A spraying drone lands on two straight skids. Each joins a front and a rear leg and must keep the craft from pitching over on soft ground.

Use the middle of the skid as datum, x along it. The legs end in two fittings at x = ±130 mm, each 28 mm long with a 16.05 mm through bore. An M3 bolt crosses the middle of each fitting sideways. Outside the fittings the skid carries soft sleeves, 30 mm across and 162 mm long, and only these touch the ground. Rubber plugs close its ends and add 2.5 mm each.

In a hard landing each sleeve takes 188 N upward, and on uneven ground this may all come at the skid's end. For transport, the skid with its plugs must stay within 750 mm. Expect mud, water and pesticide. We need 400 a year.

A straight tube is enough, and the fittings set its diameter: 15.875 mm stock slides into the 16.05 mm bores. I saw it from 6061-T6 and drill it in a jig.

The length is 616 mm. It leaves room for a whole sleeve outside each fitting, with about 2 mm to spare, and is 621 mm over the plugs.

The worst load is at the very end, 164 mm beyond the fitting. With a 1.2 mm wall the section modulus is 189 mm³, so 188 N gives 163 MPa, against a yield strength of about 276 MPa. With the load in the middle of the sleeve it is 83 MPa.

Two 3.4 mm cross holes at x = ±130 mm take the bolts. Because the bolts run sideways, the holes lie near the tube's neutral axis when the ground pushes up, where they weaken it least.

The part in build123d (millimetres):

```python
"""Skid."""

"""A tube along Z, with cross holes (z, size, "x" or "y"). One end is on z = 0, so the skid's middle, x = 0 in the brief, is at z = 308."""

from build123d import *

CLEAR = {3: 3.4, 4: 4.5, 5: 5.5, 6: 6.6}
LEG_X = 130
SKID_D = 15.875
SKID_WALL = 1.2
SKID_L = 616


def ring(outside, bore, length):
    with BuildPart() as part:
        with BuildSketch():
            Circle(outside / 2)
            Circle(bore / 2, mode=Mode.SUBTRACT)
        extrude(amount=length)
    return part.part


SKID_HOLES = [(SKID_L / 2 + side * LEG_X, CLEAR[3], "y") for side in (-1, 1)]
d = SKID_D
wall = SKID_WALL
length = SKID_L
holes = SKID_HOLES

with BuildPart() as part:
    add(ring(d, d - 2 * wall, length))
    for z, size, along in holes:
        with Locations((0, 0, z)):
            Cylinder(size / 2, 2 * d, rotation=(0, 90, 0) if along == "x" else (90, 0, 0), mode=Mode.SUBTRACT)

result = part.part
```
